Two bridges carry the Y shafts (Ø16, clamped at x ±107) of a wafer scriber's table. This part ties them together and keeps them square in plan.

x counts from the centreline, y from the front bridge's inner face, z from the bridges' seats.
- The rear bridge's inner face is at y 410. Each bridge has two seats, x ±38.8 to ±66.2, with M4 threads at x ±53, y −7 and 416. On both sides of each seat the bridge rises 8 mm.
- A bearing housing, x ±38.5, stands behind y 416. Beside it, cover the rear shaft up to y 441; its top is at z −3.
- A carrier passes at z 11. Its pivot flange, Ø44, hangs down to z 6 with a hose fitting below it, and travels y 99 to 311 at x 0. Its bearing housings pass outside x ±80.

The table is pushed at the front, and the rear drags with up to 3 N. That may shift the rear bridge sideways by 0.005 mm at most. Dry room, 40 a year.

Squareness decides this part. The two shafts alone would let the rear bridge shift by 3 × 410³ / (24 × 206,000 × 3,217) = 0.013 mm, which is too much.

A flat plate of 6061-T6, 132 × 455 × 8 mm, is stiff in just that direction. The pivot needs a slot, 60 × 334 mm, which leaves a rail 36 mm wide on each side. These two alone limit the shift to 3 × 334³ / (24 × 70,000 × 31,100) = 0.002 mm.

- **Slot:** the Ø44 flange keeps 8 mm on either side.
- **Thickness:** 8 mm brings the top level with the bridges, 3 mm under the carrier.
- **Tails:** two at each end, 27 mm wide, lie on the seats. The rear ones run on over the shaft.
- **Inner corners:** Ø8 reliefs, since a cutter's radius would foul the bridges' square corners.
- **Screws:** four M4, heads sunk flush.

It is milled from plate of its own thickness, so both broad faces stay as supplied, and then anodised.

CAD program (OpenSCAD, mm):

```openscad
// X plate. z = 0 on its top, 8 mm over the bridges' seats;
// y = 0 lies 212 mm behind the front bridge's inner face.

$fn = 96;

CLEAR = 4.5;  // M4
CAP_SINK = 8;
BRIDGE_FRONT = [-226, -212];
BRIDGE_REAR = [198, 210];
BRIDGE_SCREW_X = 53;
ROOF_END = 229;
X_PLATE_HALF = 66;
X_PLATE_T = 8;
X_PLATE_NOTCH = 39;
X_SLOT_W = 60;
X_SLOT_Y = [-176, 158];
SUNK = 4;
RELIEF_D = 8;
RELIEF_INSET = 2.5;
eps = 0.01;

function middle(span) = (span[0] + span[1]) / 2;

// Screw hole down from z = 0, with its head sunk in the top
module counterbore(d, head_d, sunk, depth) {
    translate([0, 0, -depth - eps])
        cylinder(d = d, h = depth + 2 * eps);
    translate([0, 0, -sunk])
        cylinder(d = head_d, h = sunk + eps);
}

module outline() {
    difference() {
        translate([-X_PLATE_HALF, BRIDGE_FRONT[0]])
            square([2 * X_PLATE_HALF, ROOF_END - BRIDGE_FRONT[0]]);

        // bridge notches
        translate([-X_PLATE_NOTCH, BRIDGE_FRONT[0] - eps])
            square([2 * X_PLATE_NOTCH, BRIDGE_FRONT[1] - BRIDGE_FRONT[0] + eps]);
        translate([-X_PLATE_NOTCH, BRIDGE_REAR[0]])
            square([2 * X_PLATE_NOTCH, ROOF_END - BRIDGE_REAR[0] + eps]);

        // corner reliefs
        for (side = [-1, 1], y = [BRIDGE_FRONT[1] - RELIEF_INSET, BRIDGE_REAR[0] + RELIEF_INSET])
            translate([side * (X_PLATE_NOTCH - RELIEF_INSET), y])
                circle(d = RELIEF_D);

        // slot
        hull()
            for (y = [X_SLOT_Y[0] + X_SLOT_W / 2, X_SLOT_Y[1] - X_SLOT_W / 2])
                translate([0, y])
                    circle(d = X_SLOT_W, $fn = 192);
    }
}

difference() {
    translate([0, 0, -X_PLATE_T])
        linear_extrude(height = X_PLATE_T)
            outline();

    for (x = [-BRIDGE_SCREW_X, BRIDGE_SCREW_X], ys = [BRIDGE_FRONT, BRIDGE_REAR])
        translate([x, middle(ys), 0])
            counterbore(CLEAR, CAP_SINK, SUNK, X_PLATE_T);
}
```
